- Carries current, shielding gas and wire from a robot's welding torch body to its tip.
- Datum: the floor of the rear socket; z along the torch's axis, x to the side toward which the tip leans.
- Rear socket: brass, 16.1 mm bore, 12 deep.
- Front socket: the same size, in a brass tip holder. Its floor is at z 113, x 30, and its axis leans 26°.
- Both sockets are silver brazed.
- Inside runs a wire liner 4 mm in diameter, which must slide through. Gas flows round it.
- 350 A welding current; air cooled.
- Robots crash torches, so the neck is a wear part. 1,500 a year with new robots, before spares.

The neck is a conductor first, so it is copper. At 16 mm outside and 8 mm inside it has 151 mm² of metal, and 350 A makes 2.3 A/mm². The thick wall also carries heat back from the tip and stands up to knocks.

The 8 mm bore leaves 2 mm round the liner, a ring of 38 mm² for the gas.

One bend of 26° on a 60 mm radius joins the two sockets. That is nearly four tube diameters, so a wall this thick bends without a mandrel and the liner and wire pass without a kink. Straight lengths of 38 mm behind and 54 mm in front put the end where the tip holder needs it, and leave round, unbent tube for the 12 mm sockets.

It is cut from stock tube, bent once and brazed at both ends. With no machined features, a spare costs little.

The model, in FreeCAD:

```python
"""Torch neck. It leans toward -Y here, which is the brief's x; origin and z are the brief's."""

import FreeCAD as App
import Part
from FreeCAD import Vector

TORCH_NECK, TORCH_BORE, TORCH_BEND, TORCH_RADIUS = 16, 8, 26, 60
TORCH_STRAIGHTS = (38, 54)
bore = TORCH_BORE
outside = TORCH_NECK
begin = 0
short = 0

first, last = TORCH_STRAIGHTS
section = Part.makeFace(
    [
        Part.Wire(Part.makeCircle(outside / 2, Vector(0, 0, begin))),
        Part.Wire(Part.makeCircle(bore / 2, Vector(0, 0, begin))),
    ],
    "Part::FaceMakerBullseye",
)
start = section.extrude(Vector(0, 0, first - begin))

axis = Vector(1, 0, 0)
centre = Vector(0, -TORCH_RADIUS, first)
bend_section = section.translated(Vector(0, 0, first - begin))
bend = bend_section.revolve(centre, axis, TORCH_BEND)

end_section = bend_section.rotated(centre, axis, TORCH_BEND)
direction = App.Rotation(axis, TORCH_BEND).multVec(Vector(0, 0, 1))
end = end_section.extrude(direction * (last - short))

tube = start.multiFuse([bend, end]).removeSplitter()

result = tube
Part.show(result)
```
